Torque of 1.64 N m has to pass from a drive shaft to a swinging arm, through a part that also sits in the main bearing. Heights count from the bearing's lower face. The shaft ends in a spigot of 10.025 mm from 0 to 9.5 mm, with a key 3 mm wide and 8 mm long that stands 1.2 mm out of it. The bearing is 30 x 42 x 7 mm with C3 clearance, and its inner ring is 33.6 mm across at the shoulder. A fixed ring round it has a 39 mm bore and reaches 8.5 mm. The arm lies on a face at 9.5 mm and is held by M4 screws on a 21 mm circle, with 7 mm centring sleeves. Users want to refit it in quarter-turn steps. 200 a year.

Everything here is round but the keyway, so I turn it from 42CrMo4, which holds the press fit and short threads well. The journal is 30.005 mm, a light fit that leaves the bearing some of its clearance. Above it a collar 33 mm across and 2.5 mm thick rests on the inner ring. It stays inside that ring's 33.6 mm shoulder, so it can't rub on the seal.

The bore is 10.00 mm, 0.025 mm tight on the spigot. The press fit centres it and the key is the sure drive: 1.64 N m at 5.6 mm radius is 293 N, on 1.2 x 5 mm of flat flank 49 MPa.

Four M4 threads go right through the 9.5 mm height, each with a 7 mm seat, so the arm can be refitted every 90 degrees. They leave 2.5 mm of wall to the journal.

The model, in build123d:

```python
"""Flange. The bearing's lower face is at z = 26.5, not at 0."""

import math
from collections import namedtuple
from build123d import *

PITCH = {3: 0.5, 4: 0.7, 5: 0.8, 6: 1.0, 8: 1.25}
SLEEVE = {7: (5.3, 3.0), 5: (3.2, 2.4)}  # centring sleeves by outside diameter: bore, length
DRILL_POINT = 140
MAIN_BEARING = (30.0, 42.0, 7.0)
BEARING_Z = 26.5
FLANGE_Z, FLANGE_D, FLANGE_PCD = 36.0, 33.0, 21.0
SPIGOT_D = 10.0
KEY = (3.0, 8.0, 1.8)
SIDES = {"+X": (0, 90, 0), "-X": (0, -90, 0), "+Y": (-90, 0, 0), "-Y": (90, 0, 0), "+Z": (0, 0, 0), "-Z": (180, 0, 0)}
HIGH = (Align.CENTER, Align.CENTER, Align.MAX)


def at(x, y, z, side="+Z", turn=0):
    """A place whose z axis looks out of that side."""
    return Location((x, y, z), SIDES[side]) * Rot(0, 0, turn)


Holes = namedtuple("Holes", "name side points cuts angle", defaults=[DRILL_POINT])
Cut = namedtuple("Cut", "kind d depth pitch", defaults=[0])


def tapped(d, depth, pitch=None, on_to=None):
    pitch = pitch or PITCH[d]
    return [Cut("drill", round(d - pitch, 1), on_to or depth + 3 * pitch), Cut("tap", d, depth, pitch)]


def tapped_through(d, wall, pitch=None):
    return tapped(d, wall + 2 * (pitch or PITCH[d]), pitch, on_to=wall + 0.5)


def seat(d, depth):
    return [Cut("seat", d, depth)]


def sleeve_seat(d=7, coat=0.0):
    return seat(d + coat, SLEEVE[d][1] / 2 + 0.1)


def cut_holes(table):
    """Sinks a table of holes into the piece that is being built."""
    for holes in table:
        with Locations(*[at(*point, holes.side) for point in holes.points]):
            for cut in holes.cuts:
                r = cut.d / 2
                if cut.kind == "chamfer":
                    Cone(r - cut.depth - 0.3, r, cut.depth + 0.3, align=HIGH, mode=Mode.SUBTRACT)
                    continue
                Cylinder(r, cut.depth, align=HIGH, mode=Mode.SUBTRACT)
                if cut.kind == "drill":
                    with Locations((0, 0, -cut.depth)):
                        Cone(0, r, r / math.tan(math.radians(holes.angle / 2)), align=HIGH, mode=Mode.SUBTRACT)


def half_section(points, plane=Plane.XZ):
    """The section of a turned piece, from (diameter, height) corners."""
    with BuildSketch(plane) as section:
        with BuildLine():
            Polyline(*[(d / 2, z) for d, z in points], close=True)
        make_face()
    return section.sketch


KEY_FLOOR = SPIGOT_D / 2 - KEY[2]
COLLAR_Z, KEYWAY_TO = BEARING_Z + MAIN_BEARING[2], KEY_FLOOR + KEY[0] + 0.2
FLANGE_FIT = MAIN_BEARING[0] + 0.005  # k5; with the 0.008 that the shaft adds, the C3 bearing keeps some clearance
FLANGE_OUTSIDE = [(FLANGE_FIT - 0.8, BEARING_Z), (FLANGE_FIT, BEARING_Z + 0.4), (FLANGE_FIT, COLLAR_Z), (FLANGE_D, COLLAR_Z), (FLANGE_D, FLANGE_Z)]
FLANGE_INSIDE = [(SPIGOT_D + 0.6, BEARING_Z), (SPIGOT_D, BEARING_Z + 0.3), (SPIGOT_D, FLANGE_Z)]
HUB_SCREW = FLANGE_PCD / 2 * math.sqrt(0.5)
FLANGE_HOLES = [Holes("arm screws", "+Z", [(i * HUB_SCREW, k * HUB_SCREW, FLANGE_Z) for i in (-1, 1) for k in (-1, 1)], tapped_through(4, FLANGE_Z - BEARING_Z) + sleeve_seat())]

with BuildPart() as flange:
    revolve(half_section(FLANGE_OUTSIDE + FLANGE_INSIDE[::-1]), Axis.Z)
    with Locations((0, 0, BEARING_Z)):
        Box(KEYWAY_TO, KEY[0], FLANGE_Z, align=(Align.MIN, Align.CENTER, Align.MIN), mode=Mode.SUBTRACT)
    cut_holes(FLANGE_HOLES)

result = flange.part
```
